A bridge tube is clamped to the outside of a 4 mm steel end plate on a field robot. Your part sits behind that plate and gives the clamp something to hold on to.

Take the tube's dowel axis as datum. The dowel is 12 mm in diameter and must sit tight in your part. Four M8 screws come through the end plate on a pattern 36 mm across and 65 mm high, each pulling 5 kN. In the lower position a frame rail's face stands 42 mm to one side, and the underside of a 6 mm deck lies 40 mm below; tie into both. The deck's corner is cut away to let your part in. To the other side there is 50 mm of room, and 50 mm above.

A wheel striking a kerb pushes the dowel sideways with 5.45 kN. The same part serves the upper tube. 80 a year.

Threads and dowel both need depth that a 4 mm end plate lacks. I use 8 mm S355: the M8 threads get up to one diameter, and the dowel bears on 12 × 8 mm, an average of 57 MPa at 5.45 kN. The dowel passes the end plate with play, though, and the tube's 2 mm wall pushes it 5 mm in front of my part. By an elastic sum that lever raises the pressure at the hole's mouth to 440 MPa, above the 355 MPa at which S355 yields. The seat carries about 7.2 kN before it yields over its whole depth, so it holds, but the mouth can give a little: check the dowel for play after a hard strike. These sums need the full 8 mm. The present dowel, 16 mm long, stands 4 mm out in front of the end plate and ends flush with my part's back, where its 1.2 mm chamfer leaves only 6.8 mm to bear: 562 MPa at the mouth, and 5.6 kN in all, hardly more than the strike. It must give way to a 20 mm dowel that stands 4 mm out at the back too.

The plate is 84 × 80 mm, centred on the dowel. Half its width is 42 mm, so it meets the rail, and half its height is 40 mm, so its lower edge is level with the deck's underside. Welds there lead the tube's moment into rail and deck as well as into the thin end plate. Being symmetrical, it fits either side and the upper tube too.

The outline is laser-cut. The holes are drilled and tapped in a jig, and the centre one is reamed to 11.98 mm for a press fit, because it locates the tube.

The model, in build123d:

```python
"""Clamp plate. Welded behind a bulkhead: it takes a clamp's dowel and four screws of 5 kN, and leads the crossbar's moment into deck and rail."""

from build123d import *

POD_W = 380
COVER_T = 1.5  # hoods, inner panels and leg covers
RIVET_FLANGE = 1.5
TUBE_W = 30
FRAME_X = POD_W / 2 - COVER_T - RIVET_FLANGE
CLAMP_X = -115
CLAMP_HOLES = (36, 65)
CLAMP_PLATE = (2 * (FRAME_X - TUBE_W + CLAMP_X), 80, 8)  # it reaches the inner rail
DOWEL_D = 12
DOWEL_SEAT = DOWEL_D - 0.02  # P7


def grid(w, h, nx=2, ny=2):
    """Points of a centred pattern, w and h apart."""
    return [((i - (nx - 1) / 2) * w, (j - (ny - 1) / 2) * h) for i in range(nx) for j in range(ny)]


CUT = Mode.SUBTRACT


def level(z):
    return Plane.XY.offset(z)


def discs(points, d, plane=Plane.XY):
    with BuildSketch(plane) as sketch:
        with Locations(*points):
            Circle(d / 2)
    return sketch.sketch


def disc(d, z=0):
    return discs([(0, 0)], d, level(z))


def pads(points, w, h, r=0, plane=Plane.XY):
    with BuildSketch(plane) as sketch:
        with Locations(*points):
            RectangleRounded(w, h, r) if r else Rectangle(w, h)
    return sketch.sketch


def pad(w, h, r=0, z=0):
    return pads([(0, 0)], w, h, r, level(z))


def clamp_plate_blank():
    with BuildPart() as plate:
        extrude(pad(*CLAMP_PLATE[:2], 4), CLAMP_PLATE[2])
    return plate.part


with BuildPart() as plate:
    add(clamp_plate_blank())
    extrude(discs(grid(*CLAMP_HOLES), 8), CLAMP_PLATE[2], mode=CUT)
    extrude(disc(DOWEL_SEAT), CLAMP_PLATE[2], mode=CUT)

result = plate.part
```
